A fixed-height sleeve must turn a drill spindle that slides through it. Take the top face of its 25 x 47 x 12 ball bearing as zero. The spindle ends in a 13 mm square, 132 mm long, with rounded corners of 17 mm diameter and a 2 mm chamfer at its end. The spindle's top end moves between 60 below and 40 above zero. Below the bearing, a quill with a 44 mm bore rises round the sleeve. Above it sits a jaw coupling hub, 30 mm bore, 30 mm long, with an 8 mm key 20 mm long; the hub's lower face is at 3. The bearing's inner ring must be held from above. Torque is 5 N m, with 12 at peak, at 2,850 rpm. Four a year.

The square hole has to grip the spindle at both ends of its travel. At the top, the spindle's square begins 92 below zero; at the bottom it ends 60 below. So the hole runs from 88 to 53 below, and at least 26 mm stays engaged, not counting the chamfer.

The sleeve is turned from 42CrMo4. Only 35 mm is square, at 13.06 mm across flats. Above that the bore opens to 19 mm, more than the square's 18.5 mm diagonal, so the cutting tool runs out freely and the spindle passes.

The bearing seat is 25.01 mm for a press fit, with 24.8 mm below it so the ring slides up easily. A 31.5 mm collar, 3 mm thick, separates bearing and hub. The stub is 30 mm with a 4 mm deep keyseat, which leaves only 1.5 mm over the bore. That is the thinnest place; the key's force there is 12/0.015 = 800 N at peak.

The model, in FreeCAD:

```python
"""Drill coupling sleeve. Here z = 0 is its lower end; the bearing's top face, the brief's zero, is at z = 88."""

import FreeCAD as App
import Part
from FreeCAD import Vector

TIGHT = 0.01


def turned(*profile):
    """A profile of (diameter, z) points, revolved about Z."""
    points = [Vector(d / 2, 0, z) for d, z in profile]
    face = Part.Face(Part.makePolygon(points + points[:1]))
    return face.revolve(Vector(0, 0, 0), Vector(0, 0, 1), 360)


def keyseat(diameter, z, width, length, depth):
    """DIN 6885 seat for a form A key, on the +X side of a shaft."""
    x, r = diameter / 2 - depth, width / 2
    low, high = z - length / 2 + r, z + length / 2 - r
    seat = Part.Wire([
        Part.LineSegment(Vector(x, r, low), Vector(x, r, high)).toShape(),
        Part.Arc(Vector(x, r, high), Vector(x, 0, high + r), Vector(x, -r, high)).toShape(),
        Part.LineSegment(Vector(x, -r, high), Vector(x, -r, low)).toShape(),
        Part.Arc(Vector(x, -r, low), Vector(x, 0, low - r), Vector(x, r, low)).toShape(),
    ])
    return Part.Face(seat).extrude(Vector(depth + 1, 0, 0))


COUPLING_HUB_L = 30
SLEEVE_SHOULDER, SLEEVE_COLLAR_T, SLEEVE_STUB_D = 88, 3, 30
SQUARE_HOLE_AF = 13.06
DRILL_SQUARE_AT = (0, 35)

shoulder, stub = SLEEVE_SHOULDER, SLEEVE_STUB_D - TIGHT
hub, top = shoulder + SLEEVE_COLLAR_T, shoulder + SLEEVE_COLLAR_T + COUPLING_HUB_L

sleeve = turned((0, 0), (24, 0), (24.8, 0.5), (24.8, shoulder - 14), (25 + TIGHT, shoulder - 13), (25 + TIGHT, shoulder), (31.5, shoulder), (31.5, hub),
                (stub, hub), (stub, top - 0.5), (stub - 1, top), (19, top), (19, 35), (0, 35))
square = Part.makeBox(SQUARE_HOLE_AF, SQUARE_HOLE_AF, DRILL_SQUARE_AT[1] - DRILL_SQUARE_AT[0],
                      Vector(-SQUARE_HOLE_AF / 2, -SQUARE_HOLE_AF / 2, DRILL_SQUARE_AT[0]))
sleeve = sleeve.cut(square)
sleeve = sleeve.cut(keyseat(SLEEVE_STUB_D, (hub + top) / 2, 8, 20, 4))

result = sleeve
Part.show(result)
```
